A serving robot's face is a dark window with blue eyes glowing behind it. Design that window, for 200 robots a year.

- It closes an opening in the front of a 2.5 mm helmet shell: 208 mm wide and 172 mm high, with rounded corners, narrower at the bottom.
- Datum is the front of the shell at the opening's middle. The shell curves back by about 43 mm at the opening's sides and by over 20 mm at its lower edge.
- The part must sit behind the shell and leave no visible fixing.
- A black mask with eye openings will be fixed to its back.
- Eye lamps stand about 50 mm to either side of the centreline and must show through; the electronics must not.
- It carries no load, but is touched, and is wiped with soapy water.

The eyes must shine through and everything else must vanish, which calls for a smoked clear plastic. Acrylic keeps its gloss, comes as tinted sheet and forms well with heat.

The face curves both across and down, so a flat or rolled sheet would gape at the edge. I vacuum-form the visor to the inside of the helmet, with 0.15 mm left for adhesive, from 2.5 mm sheet that ends up about 2 mm thick.

Its outline is the opening enlarged by 3 mm all round, about 214 x 178 mm. That border is bonded behind the shell, so the helmet's edge hides the cut edge and the glue, and no screw shows. A push from outside loads the bond, which is enough for a part that is only touched. The outline is routed after forming, and the back is left smooth for the mask.

The model, in build123d:

```python
"""Visor, where it sits in the robot: z is up from the floor and the face looks toward -y. The brief's datum is at about (0, -140.5, 1310)."""

import math
from bisect import bisect
from functools import cache
from itertools import accumulate
from typing import NamedTuple
from build123d import *

class Form(NamedTuple):
    """A sculpted body. A row is (z, middle x, half width, front y, back y, fullness in front, fullness behind)."""

    rows: tuple
    parting: float = 0  # y of the widest line
    flank: float = 2  # fullness of the sides: 2 is an ellipse
    sections: int = 30


COVER_WALL = 2.5
BOND = 0.15  # adhesive line
DRAFT = 1
NECK_Y = -35
FACE = Form(parting=NECK_Y + 5, sections=20, rows=(
    (1185, 0, 97, -94, 40, 2.3, 2),
    (1223, 0, 111, -120, 40, 2.3, 2),
    (1275, 0, 123, -136, 40, 2.3, 2),
    (1330, 0, 128, -142, 40, 2.3, 2),
    (1395, 0, 130, -144, 40, 2.3, 2),
    (1450, 0, 134, -151, 40, 2.3, 2),
    (1520, 0, 140, -162, 40, 2.3, 2)))
VISOR_WINDOW = ((0, 1396), (45, 1394), (80, 1390), (97, 1383), (102, 1365), (104, 1328), (102, 1285), (94, 1259), (79, 1239), (45, 1227), (0, 1224))
VISOR_WALL = 2
VISOR_LAP = 3
RING_POINTS = 40


def eased(rows, count):
    """Rows at even steps, on curves through the given ones that never overshoot them."""
    steps = [math.hypot(b[0] - a[0], max(abs(v - u) for u, v in zip(a[1:5], b[1:5]))) for a, b in zip(rows, rows[1:])]
    rates = [[(v - u) / h for u, v in zip(a, b)] for a, b, h in zip(rows, rows[1:], steps)]
    slopes = [rates[0], *([2 * p * q / (p + q) if p * q > 0 else 0 for p, q in zip(a, b)] for a, b in zip(rates, rates[1:])), rates[-1]]
    run, out = [0, *accumulate(steps)], []
    for i in range(count):
        s = run[-1] * i / (count - 1)
        k = min(bisect(run, s), len(steps)) - 1
        h, t = steps[k], (s - run[k]) / steps[k]
        out.append([(1 + 2 * t) * (1 - t) ** 2 * a + t * (1 - t) ** 2 * h * p + t * t * (3 - 2 * t) * b + t * t * (t - 1) * h * q
                    for a, b, p, q in zip(rows[k], rows[k + 1], slopes[k], slopes[k + 1])])
    return out


def row_points(form, row):
    """Points round one row: the back half, then the front half."""
    z, middle, half, front, back, full_front, full_back = row
    points = []
    for way, depth, full in ((1, back - form.parting, full_back), (-1, front - form.parting, full_front)):
        turns = [k * math.pi / 400 for k in range(401)]
        fine = [(math.copysign(abs(math.cos(t)) ** (2 / full), math.cos(t)), abs(math.sin(t)) ** (2 / form.flank)) for t in turns]
        run = [0, *accumulate(math.dist(a, b) for a, b in zip(fine, fine[1:]))]
        for k in range(RING_POINTS // 2):
            s = run[-1] * 2 * k / RING_POINTS
            i = bisect(run, s) - 1
            u, v = (a + (b - a) * (s - run[i]) / (run[i + 1] - run[i]) for a, b in zip(fine[i], fine[i + 1]))
            lean = math.tan(math.radians(2 * DRAFT)) * abs(depth) * v * (1 - v) ** 3  # draft beside the parting
            points.append(Vector(middle + way * (half - lean) * u, form.parting + depth * v, z))
    return points


def ring(points):
    """A closed spline through points at even steps."""
    return Wire([Edge.make_spline(points, periodic=True, parameters=list(range(len(points) + 1)))])


@cache
def skin(form, depth=0):
    """The form as a solid, or what lies `depth` under its surface."""
    if not depth:
        return Solid.make_loft([ring(row_points(form, row)) for row in eased(form.rows, form.sections)])
    surface, rings = skin(form).faces().sort_by(SortBy.AREA)[-1], []
    for j in range(form.sections):
        spots = [(i / RING_POINTS, j / (form.sections - 1)) for i in range(RING_POINTS)]
        points = [surface.position_at(*spot) - surface.normal_at(*spot) * depth for spot in spots]
        if j in (0, form.sections - 1):
            level = sum(p.Z for p in points) / RING_POINTS
            points = [Vector(p.X, p.Y, level) for p in points]
        rings.append(ring(points))
    return Solid.make_loft(rings)


def mirrored_outline(half, plane=Plane.XY, grow=0, steps_of=None):
    """A closed curve through points that run down one side from the top, and their mirror images."""
    both = lambda side: [Vector(x, y) for x, y in side] + [Vector(-x, y) for x, y in side[-2:0:-1]]
    points, spacing = both(half), both(steps_of or half)
    steps = [(b - a).length for a, b in zip(spacing, spacing[1:] + spacing[:1])]
    chords = [(b - a) / step for a, b, step in zip(points, points[1:] + points[:1], steps)]
    ways = chords
    for _ in range(20):  # tangents that leave the curvature unbroken
        ways = [((chords[k - 1] * 3 - ways[k - 1]) * steps[k] + (chords[k] * 3 - ways[k + 1 - len(ways)]) * steps[k - 1]) / (2 * steps[k - 1] + 2 * steps[k]) for k in range(len(ways))]
    curve = Edge.make_spline(points, ways, periodic=True, parameters=[0, *accumulate(steps)], scale=False)
    if grow:
        curve = Edge.make_spline([curve @ (k / 60) + Vector(0, 0, grow).cross(curve % (k / 60)) for k in range(60)], periodic=True)
    return Wire([curve]).moved(plane.location)


def facing_front(y):
    """The plane across y, with x to the robot's left and its second axis up."""
    return Plane.XZ.offset(-y)


def visor_outline():
    return Face(mirrored_outline(VISOR_WINDOW, grow=VISOR_LAP))


depth = COVER_WALL + BOND
wall = VISOR_WALL

with BuildPart() as layer:
    extrude(facing_front(NECK_Y - 10) * visor_outline(), amount=130, dir=(0, -1, 0))
    add(skin(FACE, depth), mode=Mode.INTERSECT)
    add(skin(FACE, depth + wall), mode=Mode.SUBTRACT)

result = layer.part
```
